Eight pillars hold the top plate of a racing quadcopter 35 mm above its lower deck. That makes 400 a year.

Each stands on the deck over a 3.2 mm hole. An M3 screw comes up through it and enters the pillar by 6 mm. At the top another M3 screw enters by up to 4.5 mm. Both are tightened to 0.4 N m, and the fitter must be able to stop the pillar turning while the lower screw is driven.

A propeller passes 5.4 mm from the axis of the nearest pillar, so stay well inside that. On two of them a thin plastic aerial tube is bound to the side. The craft crashes often, the screws are undone for repairs, and weight counts.

Repeated repairs call for metal threads, and low weight points to aluminium. I use 6061-T6 hexagon bar, 5.5 mm across flats, sawn and then faced, drilled and tapped at each end. The bar brings its own spanner flats, so nothing has to be milled. Its corners reach 3.2 mm from the axis, which leaves about 2 mm to the propeller.

Tightening to 0.4 N m pulls an M3 screw with about 0.4 / (0.2 × 0.003) = 670 N. The hexagon less its thread has 19 mm² of section, so the stress is 35 MPa, far below yield.

Each end has 8 mm of thread for a screw that enters by 6 mm at most, and an 11 mm deep tapping hole gives the tap room to run out. The middle 13 mm stays solid. The ends are chamfered by 0.4 mm, and the part is anodised black.

The model, in CadQuery:

```python
"""Standoff."""

import math
import cadquery as cq

M3 = 3
HEX_AF, HEX_CHAMFER = 5.5, 0.4  # width across flats, chamfer at the ends
STANDOFF_L, STANDOFF_THREAD, STANDOFF_DRILL, M3_TAP_DRILL = 35, 8, 11, 2.5


def hexagon(across_flats, height, edge):
    """A hexagon prism with turned ends; its corners point along x."""
    corner = across_flats / math.sqrt(3)
    turned = (
        cq.Workplane("XZ")
        .polyline([
            (0, 0),
            (corner - edge, 0),
            (corner + edge, 2 * edge),
            (corner + edge, height - 2 * edge),
            (corner - edge, height),
            (0, height),
        ])
        .close()
        .revolve(360, (0, 0), (0, 1))
    )
    prism = cq.Workplane("XY").polygon(6, 2 * corner).extrude(height)
    return prism.intersect(turned)


standoff = hexagon(HEX_AF, STANDOFF_L, HEX_CHAMFER)
for end in (">Z", "<Z"):
    standoff = (
        standoff.faces(end)
        .workplane(origin=(0, 0, 0))
        .cboreHole(M3_TAP_DRILL, M3, STANDOFF_THREAD, STANDOFF_DRILL)
    )

result = standoff
```
